Dirty water and air from the floor enter the recovery tank through this pipe. Take as datum the centre of a 46 mm hole in the outer face of the tank's rear wall; measure square to the wall and up along it.

A rubber grommet in the hole seals on a 38 mm tube. Inside, a debris basket starts 247 mm from the datum and lifts straight up; the pipe should discharge right at it. Outside, the suction hose comes up from below in a holder 110 mm off the wall. Its soft cuff fits a 38 mm tube, grips 30 mm, and meets the pipe's end 156 mm below the hole's centre. A 4 mm flange, 2.5 mm off the wall, will be welded on to hold the pipe.

It carries grit, wet air and detergent at up to 12 kPa suction, and the hose tugs at it. Make 300 a year.

Grit and detergent run through this pipe and a hose pulls on it, so it is stainless 304 tube, 38 mm outside with a 1.5 mm wall. The grommet, flange and cuff all fit that outside directly.

One bend does the job. The tube runs 240 mm into the tank and stops 7 mm short of the basket, which can then be lifted out past it. Outside it runs to 110 mm from the wall, in line with the hose holder, and turns down to 156 mm below the hole.

The bend's centreline radius is 76 mm, twice the diameter, which a normal bending die makes and which lets debris slide round. It leaves 34 mm of straight tube outside the wall, where the flange is welded, and 80 mm at the lower end, ample for the cuff's 30 mm grip.

The part in CadQuery (millimetres):

```python
"""Inlet pipe."""

import cadquery as cq

HOSE_BORE = 38
INLET_RUN, INLET_OUT, INLET_DROP, INLET_BEND = 240, 110, 156, 76
TUBE_WALL = 1.5

path = (
    cq.Workplane("YZ")
    .moveTo(0, -INLET_RUN)
    .lineTo(0, INLET_OUT - INLET_BEND)
    .tangentArcPoint((-INLET_BEND, INLET_BEND), relative=True)
    .lineTo(-INLET_DROP, INLET_OUT)
)

pipe = (
    cq.Workplane("XY", origin=(0, 0, -INLET_RUN))
    .circle(HOSE_BORE / 2)
    .circle(HOSE_BORE / 2 - TUBE_WALL)
    .sweep(path)
)

result = pipe
```
